Each side of a robot's forearm carries a name panel that visitors read from outside the fence. The artwork is a plain rectangle, 90 × 210 mm, dark on white, and may not be cropped.

The panel goes on a moulded plastic cover. Seen from outside, the cover is 109 mm wide and 251 mm long. One end is a half circle, the other has corners of about 43 mm radius, and all its edges are rounded by 9 mm. The surface between is flat, but for the recesses of the cover's six screws, which stand 48.5 mm to each side of its middle. No holes may be made in the cover.

The forearm swings fast and is wiped down now and then. Indoors. There are two panels to an arm: 1,200 a year.

White acrylic sheet, 2 mm thick, gives the background colour without paint, stays flat and wipes clean. The laser cuts it to size and leaves a smooth edge, so nothing follows but the artwork.

At 102 by 236 mm it leaves 6 mm of white beside the artwork and 13 mm above and below, and stays within the cover's overall width and length. It has no holes: double-sided tape on the flat middle of the cover holds it.

The uncropped rectangle has a price. The cover's ends are round, so the panel's corners stand free. Rounded only 1 mm, they would do so by about 15 mm at the half-round end, and could catch a sleeve or a fixture. They are therefore rounded by 25 mm: this still leaves 2.5 mm of white at the artwork's corners, and the panel stands free by only about 5 mm. The panel also hides the cover's screws, so it must be peeled off before the cover can open. If the artwork could be cropped, the panel should follow the cover's outline.

CAD program (OpenSCAD, mm):

```openscad
// Placard.

$fn = 96;

SHEET = 2;
PLACARD = [102, 236];
PLACARD_CORNER = 25;  // keeps the free corners short, and clears the artwork's by 2.5

module panel(size, r) {
    offset(r = r)
        square([size[0] - 2 * r, size[1] - 2 * r], center = true);
}

linear_extrude(height = SHEET)
    panel(PLACARD, PLACARD_CORNER);
```
